A water strainer is drained through a G1/2 port in its cover, and this part shuts that port. The flat face round the port is the datum.

Going inward, the port is a clear bore of 21.5 mm for the first 2.5 mm, then G1/2 thread to a depth of 24 mm, where it opens into the dirt chamber. Grit must not pack the thread while the port is shut. A sealing ring lies on the face: 26 mm outside, 21.2 mm inside, 2 mm thick. The part has to centre the ring and clamp it all over.

Pressure is 16 bar, 24 bar at test, in water up to 70 °C. Fitters undo the part several times a year with the 16 mm spanner that they use on the cover, and tighten it to 15 N m. We need 3,000 a year.

Repeated use in a wet port calls for a metal that won't rust into the thread, so the plug is turned from stainless 304 bar and its hexagon milled. The hexagon is 16 mm across flats and 6 mm high, for the fitter's spanner.

A collar 26 mm across and 3 mm thick covers the whole sealing ring. The shank under it, 20.96 mm across, centres the ring. At 15 N m the collar presses with about 15 / (0.2 × 0.021) = 3.6 kN; at test, water over the ring's full 26 mm circle pushes back with only 1.3 kN.

The shank is 27 mm long. Less the 2 mm ring, it reaches 25 mm into a 24 mm port, so no thread is left open to grit. Its tip is chamfered over 0.8 mm to start easily.

The part in FreeCAD (millimetres):

```python
"""Drain plug.

z = 0 is the collar's underside, 2 mm outside the flat face round the port
(the sealing ring lies between); the shank runs inward, to -Z.
"""

from math import cos, radians, sin, tan

import FreeCAD as App
import Part
from FreeCAD import Vector

PLUG_D = 20.955
PLUG_L = 27
TIP_D = 18.2
TIP_L = 0.8
COLLAR_D, COLLAR_T = 26, 3
PLUG_AF, PLUG_HEAD = 16, 6


def hexagon_head(across_flats, height):
    """A hexagon on z = 0, its top corners chamfered at 30 degrees."""
    r = across_flats / 2
    corner_r = r / cos(radians(30))
    points = [
        Vector(corner_r * cos(radians(a)), corner_r * sin(radians(a)), 0)
        for a in range(0, 360, 60)
    ]
    outline = Part.makePolygon(points + [points[0]])
    hexagon = Part.Face(outline).extrude(Vector(0, 0, height))
    cone = Part.makeCone(r + height / tan(radians(30)), r, height)
    # Turn the cone's seam to the middle of a flat, so no chamfer is split
    cone.rotate(Vector(0, 0, 0), Vector(0, 0, 1), 30)
    return hexagon.common(cone)


tip = Part.makeCone(TIP_D / 2, PLUG_D / 2, TIP_L, Vector(0, 0, -PLUG_L))
shank = Part.makeCylinder(PLUG_D / 2, PLUG_L - TIP_L, Vector(0, 0, -PLUG_L + TIP_L))
collar = Part.makeCylinder(COLLAR_D / 2, COLLAR_T)
head = hexagon_head(PLUG_AF, PLUG_HEAD)
head.translate(Vector(0, 0, COLLAR_T))

plug = tip.multiFuse([shank, collar, head]).removeSplitter()

result = plug
Part.show(result)
```
